The upper half of a tracking webcam turns about this shaft, and its cables pass through it. The shaft stands still, fixed to the base with the motor's rotor. Heights are from the motor's mounting face, positive toward the rotor.

- Carries two bearings, bore 6 mm, at 1 to 4 and 7.9 to 10.9. A 0.4 mm retaining ring holds the first at height 1; a washer preloads the pair with 4.5 N.
- Rotor cup: inner face at 13.3, 0.8 mm thick, centre hole 8.06 mm.
- Base pad behind the cup: 1.6 mm thick, centre hole 8 mm.
- Three M1.6 × 4 screws come through pad and cup on a 12 mm circle.
- The windings, which turn with the upper half, end at 11.0, from 6.7 mm radius outward.
- Must pass a plug of 2.8 × 1.2 mm end first, inside a sleeve with a 0.25 mm wall.
- Bending at the rotor-side bearing: up to 0.9 N·m.
- Yearly need: 100,000.

The plug measures 3.05 mm corner to corner. A 4 mm bore leaves 3.5 mm inside the sleeve, and about 1 mm of wall under the bearings. For 5.99 mm outside and 4 mm inside, the section modulus is 16.9 mm³, so 900 N·mm gives 53 MPa. Stainless 303 carries that easily, turns well and needs no plating on the fits.

The 5.99 mm seat lets the inner rings slide on. A shoulder 0.5 mm high at 10.9 stops the rotor-side bearing, and a groove 0.5 mm wide and 0.15 mm deep takes the ring under the other.

The 16 mm flange runs from 11.3 to 13.3, which clears the windings by 0.3 mm. Its three tapped holes give the screws 1.6 mm of thread after pad and cup. A 7.96 mm pilot goes through the cup and 1.3 mm into the pad, so one diameter centres both. All bore and pilot ends are chamfered 0.3 mm for the cables and for assembly.

CAD program (FreeCAD, mm):

```python
"""Pan shaft."""

import math
import FreeCAD as App
import Part
from FreeCAD import Vector

PAN = dict(low=1, hub=16, hub_pilot=8, hub_screws=12)
SHAFT_D = 6
SHAFT_PLAY = 0.01
SHAFT_BORE, SHAFT_TAIL = 4, 1.3
SEAT_TOP = 10.9
CUP_FLOOR = 13.3
HUB_T, SHAFT_TOP = 2, 15.4
CLIP_T = 0.4
CLIP_SLOT = 0.5
CLIP_GROOVE = 0.15
LEAD_IN = 0.3


def polar(r, degrees):
    return r * math.cos(math.radians(degrees)), r * math.sin(math.radians(degrees))


def three(d):
    """Three screws on a pitch circle of diameter d."""
    return [polar(d / 2, a) for a in (0, 120, 240)]


def profile(*points):
    """A half section through corners (r, z)."""
    corners = [Vector(r, 0, z) for r, z in points]
    return Part.Face(Part.makePolygon(corners + corners[:1]))


def turned(face):
    """The solid that a half section sweeps around the z axis."""
    return face.revolve(Vector(0, 0, 0), Vector(0, 0, 1), 360)


def shaft_end(m):
    return m["low"] - SHAFT_TAIL


def shaft_outside(m):
    """Corners (r, z) from the free end to the rotor's, without the ring's groove."""
    r, hub, pilot, under, end = (SHAFT_D - SHAFT_PLAY) / 2, m["hub"] / 2, m["hub_pilot"] / 2 - 0.02, CUP_FLOOR - HUB_T, shaft_end(m)
    return [(r - 0.2, end), (r, end + LEAD_IN), (r, SEAT_TOP), (r + 0.5, SEAT_TOP), (r + 0.5, under), (hub, under), (hub, CUP_FLOOR), (pilot, CUP_FLOOR), (pilot, SHAFT_TOP - LEAD_IN), (pilot - LEAD_IN, SHAFT_TOP)]


m = PAN

bore, groove, wall, end = SHAFT_BORE / 2, SHAFT_D / 2 - CLIP_GROOVE, m["low"] - CLIP_T, shaft_end(m)
shaft = turned(profile(*shaft_outside(m), (bore + LEAD_IN, SHAFT_TOP), (bore, SHAFT_TOP - LEAD_IN), (bore, end + LEAD_IN), (bore + LEAD_IN, end)))
shaft = shaft.cut(turned(profile((groove, wall + CLIP_SLOT), (groove, wall), (SHAFT_D, wall), (SHAFT_D, wall + CLIP_SLOT))))
for x, y in three(m["hub_screws"]):
    shaft = shaft.cut(Part.makeCylinder(0.8, HUB_T, Vector(x, y, CUP_FLOOR - HUB_T)))  # M1.6

result = shaft
Part.show(result)
```
